Something must keep a rover's swinging suspension arms from sliding off the end of their axle.

- The axle is an aluminium tube, 35 mm outside with a 4 mm wall. It may be drilled, but cables fill its bore, so nothing may reach inside.
- The arms' last bush ends in a plastic flange of 47 mm diameter, which rubs against this part.
- From that flange, 14 mm of axle is left.
- Side thrust reaches 600 N, when the loaded rover skids sideways.
- Students take it off with a hex key to service the arms.
- Dust and grit all round. Two are needed a year.

A ring held by friction could creep under repeated side knocks, so this one locks positively. Two M6 × 10 dog-point screws stand opposite each other, and their 4 mm points enter holes in the axle's wall. The points are 3 mm long in a 4 mm wall, so the bore stays free. The thrust gives about 600 / (2 × 4 × 3) = 25 MPa on the holes.

The ring is turned from 6061-T6 bar. Its 50 mm diameter backs the whole 47 mm flange, and its 7.4 mm wall hides the 7 mm of screw that stays outside the axle. At 12 mm wide it leaves 2 mm of axle proud. The bore is 35.2 mm, to slide on by hand.

The model, in FreeCAD:

```python
"""Axle collar. Keeps one side's running gear on: the dog points of its two screws stand in holes in the axle's wall, and leave the bore to the cables."""

import FreeCAD as App
import Part
from FreeCAD import Vector

AXLE_D = 35
COLLAR_D = 50
COLLAR_W = 12
DOG_SCREW = (6, 10)

collar = Part.makeCylinder(COLLAR_D / 2, COLLAR_W)
collar = collar.cut(Part.makeCylinder((AXLE_D + 0.2) / 2, COLLAR_W + 2, Vector(0, 0, -1)))
collar = collar.makeChamfer(0.8, [e for e in collar.Edges if isinstance(e.Curve, Part.Circle)])

# One bore across the collar makes the holes of both dog screws
screw_holes = Part.makeCylinder(DOG_SCREW[0] / 2, COLLAR_D + 2, Vector(-COLLAR_D / 2 - 1, 0, COLLAR_W / 2), Vector(1, 0, 0))

result = collar.cut(screw_holes)
Part.show(result)
```
